- Job: keep the front of a toy gearbox's seam shut. A child pushes the piece on, and can take it off with a fingernail.
- Datum: the seam, at mid-height of a flat pad on the gearbox's front. The pad is 8.8 mm wide, 3.0 mm high and 0.6 mm proud of the box.
- Each half has one socket in the pad, 1.6 mm across and right through the 2.1 mm wall, 2.4 mm to either side of the seam.
- Load: 5 N pulling the halves apart, its share of a 15 N pull; pegs and a rear hook take the rest.
- Nothing stands in front of the pad.
- Dry indoor and outdoor play, with repeated rebuilding.
- Yearly need: 100,000.

Two sockets and a sideways pull ask for little more than a staple. I mould it in ABS, which stands repeated pushing in, and part it at its flat back so that both pegs draw straight.

The plate is 8 × 2.2 mm and 1.2 mm thick. Its pegs stand 4.8 mm apart and 2.0 mm long, so they end inside the 2.1 mm wall. Each peg has a 1.5 mm core and four narrow lands 0.04 mm over the socket's size; only the lands are squeezed, and they spring back. The 5 N pull shears a core with 5 / 1.77 = 2.8 MPa.

A raised bar crosses each end, 1.6 mm thick. The bars reach 0.3 mm below the pad's lower edge, and as the pad stands proud of the box, a fingernail gets behind them. Whether a nail can overcome both pegs has to be tested on the first shots.

CAD program (build123d, mm):

```python
"""Closing clip."""

import math
from build123d import *

DRAFT = 1.0
LEAD_IN = 0.3
RELIEF, GRIP, LAND = 0.1, 0.04, 0.4      # a peg's core is smaller than its socket, and four lands of this width are larger; both grow with a large peg
PEG = 2.5
PEG_LENGTH = 3.0
CLIP_PEG = 1.6
CLIP_PEG_X = 2.4
CLIP_SIZE = (8, 2.2)
FRONT = lambda u, v, w: Vector(u, w, v)
TOP = lambda u, v, w: Vector(u, v, w)
Y = Vector(0, 1, 0)
Z = Vector(0, 0, 1)


def rect(u0, u1, v0, v1, r=0):
    return [(u0, v0, r), (u1, v0, r), (u1, v1, r), (u0, v1, r)]


def centred(u, v, width, height, r=0):
    return rect(u - width / 2, u + width / 2, v - height / 2, v + height / 2, r)


def both_sides(half):
    """An outline from its half at positive u."""
    return half + [(-p[0], *p[1:]) for p in reversed(half) if p[0]]


def sketch(view, outline, level, inset=0.0):
    """The outline with its corner radii, drawn at that level and set in all round."""
    points = [Vector(*p[:2]) for p in outline]
    hand = math.copysign(1, sum(a.cross(b).Z for a, b in zip(points, points[1:] + points[:1])))
    corners = []
    for k, point in enumerate(points):
        into, onward = (point - points[k - 1]).normalized(), (points[(k + 1) % len(points)] - point).normalized()
        point = point + Z.cross(into + onward) * (hand * inset / (1 + into.dot(onward)))
        turn = math.atan2(into.cross(onward).Z, into.dot(onward))
        radius = outline[k][2] if len(outline[k]) > 2 else 0
        radius = radius and max(radius - inset * hand * math.copysign(1, turn), 0.15)
        reach, rise = radius * math.tan(abs(turn) / 2), radius * (1 / math.cos(turn / 2) - 1)
        arc = [point - into * reach, point + (onward - into).normalized() * rise, point + onward * reach] if radius else [point]
        corners.append([view(p.X, p.Y, level) for p in arc])
    edges = []
    for corner, following in zip(corners, corners[1:] + corners[:1]):
        edges += [Edge.make_three_point_arc(*corner)] if len(corner) == 3 else []
        edges.append(Edge.make_line(corner[-1], following[0]))
    return Wire(edges)


def prism(view, outline, start, end, inset=0.0, draft=DRAFT, edge=0.0, bevel=0.0):
    """The outline drawn out from start to end, where it is narrower by the draft and may have a round or bevelled edge."""
    way, slope = math.copysign(1, end - start), math.tan(math.radians(draft))
    narrow = inset + abs(end - start) * slope
    levels = [(start, inset), (end - way * bevel, narrow - bevel * slope), (end, narrow + bevel)] if bevel else [(start, inset), (end, narrow)]
    solid = Solid.make_loft([sketch(view, outline, *level) for level in levels], ruled=True)
    if edge:
        solid = solid.fillet(edge, solid.faces().sort_by(Axis((0, 0, 0), view(0, 0, way)))[-1].edges())
    return solid


def pad(view, outline, start, end, **form):
    add(prism(view, outline, start, end, **form))


def turned(at, way, profile):
    """A body of revolution about the line from at along way; profile: (radius, distance) corners, with radii."""
    return Plane(Vector(at), z_dir=way).location * Solid.revolve(Face(sketch(FRONT, profile, 0)), 360, Axis.Z)


def pin(at, way, d, length, root=0.5, lead_in=LEAD_IN):
    return turned(at, way, [(0, -root), (d / 2, -root), (d / 2, length - lead_in), (d / 2 - lead_in, length), (0, length)])


def peg(at, way, d=PEG, length=PEG_LENGTH, root=0.5):
    """A friction peg for a socket of diameter d, with a pilot. Its lands hold 25 to 40 N by size and stay under the yield of ABS, so they spring back at each rebuild.
    The toolmaker leaves them small, and eases their grooves until the first shots hold so."""
    size = max(d / PEG, 1)
    half, grip = LAND * size / 2, GRIP * size
    cross = both_sides([(half, -d), (half, -half), (d, -half), (d, half), (half, half), (half, d)])
    crests = pin(at, way, d + grip, min(length, PEG_LENGTH) * 0.75, root, (grip + RELIEF) / 2 + 0.02)
    add(pin(at, way, d - RELIEF, length, root, LEAD_IN - RELIEF).fuse(crests & Plane(Vector(at), z_dir=way).location * prism(TOP, cross, -root - 1, length, draft=0)))


with BuildPart() as clip:
    pad(FRONT, centred(0, 0, *CLIP_SIZE, 0.4), 0, -1.2)
    for side in (1, -1):
        pad(FRONT, centred(side * (CLIP_SIZE[0] / 2 - 0.4), -0.2, 1.2, CLIP_SIZE[1] + 1, 0.3), 0, -1.6)
        peg((side * CLIP_PEG_X, 0, 0), Y, CLIP_PEG, 2)

result = clip.part
```
